- Ties the two side tubes of a robot track's welded beam together at each pair of feet.
- Datum: x from the track's centreline, y from the foot's middle, z from the floor.
- Side tubes: inner faces at x = ±145, flat from z = 35 upward (rounded below).
- A motor travels overhead with its underside at z = 103. A cable trough or, on the last of the seven, a connector panel stands on top of this part.
- Up to two 5 mm switch cables run along the track over it, held by a saddle with one M4 screw at x = -85, y = -20.
- Load: the robot pushes 4 kN sideways at rail height, z = 255.
- Closed at both ends by welding, then stress-relieved.
- Seven in a track, 420 a year.

The space under the motor is low, so the tie must be flat and still stiff against the side tubes leaning over. A 150 x 50 x 5 hollow section in S355, sawn to 290 mm, does it. It sits from z = 35 to 85: its whole end meets the flat of the side tubes, and 18 mm stays free below the motor.

If one tie took the whole side force, it would bend with 4 kN x 195 mm = 0.78 kN·m. Over 31,200 mm³ that is 25 MPa.

Two small holes complete it. A 6 mm vent in the underside lets hot air escape while the ends are welded shut. An M4 thread in the top wall holds the cable saddle; 5 mm of wall is enough thread for it.

The model, in CadQuery:

```python
"""Cross tube. Its middle lies on z = 0, which is 60 above the floor."""

import cadquery as cq

TUBE_W = 100
TUBE_WALL = 5
TUBE_R = 10
TUBE_OUT = 245
TUBE_IN = TUBE_OUT - TUBE_W
CROSS_W, CROSS_H, VENT_D = 150, 50, 6
SADDLE_X = -85
SADDLE_Y = -20

bore = (
    cq.Workplane("XY")
    .box(2 * TUBE_IN, CROSS_W - 2 * TUBE_WALL, CROSS_H - 2 * TUBE_WALL)
    .edges("|X")
    .fillet(TUBE_R - TUBE_WALL)
)

tube = (
    cq.Workplane("XY")
    .box(2 * TUBE_IN, CROSS_W, CROSS_H)
    .edges("|X")
    .fillet(TUBE_R)
    .cut(bore)
)

vent = (
    cq.Workplane("XY", origin=(0, 0, -CROSS_H / 2))
    .circle(VENT_D / 2)
    .extrude(2 * TUBE_WALL)
)
saddle_hole = (
    cq.Workplane("XY", origin=(SADDLE_X, SADDLE_Y, CROSS_H / 2))
    .circle(4 / 2)
    .extrude(-2 * TUBE_WALL)
)

result = tube.cut(vent).cut(saddle_hole)
```
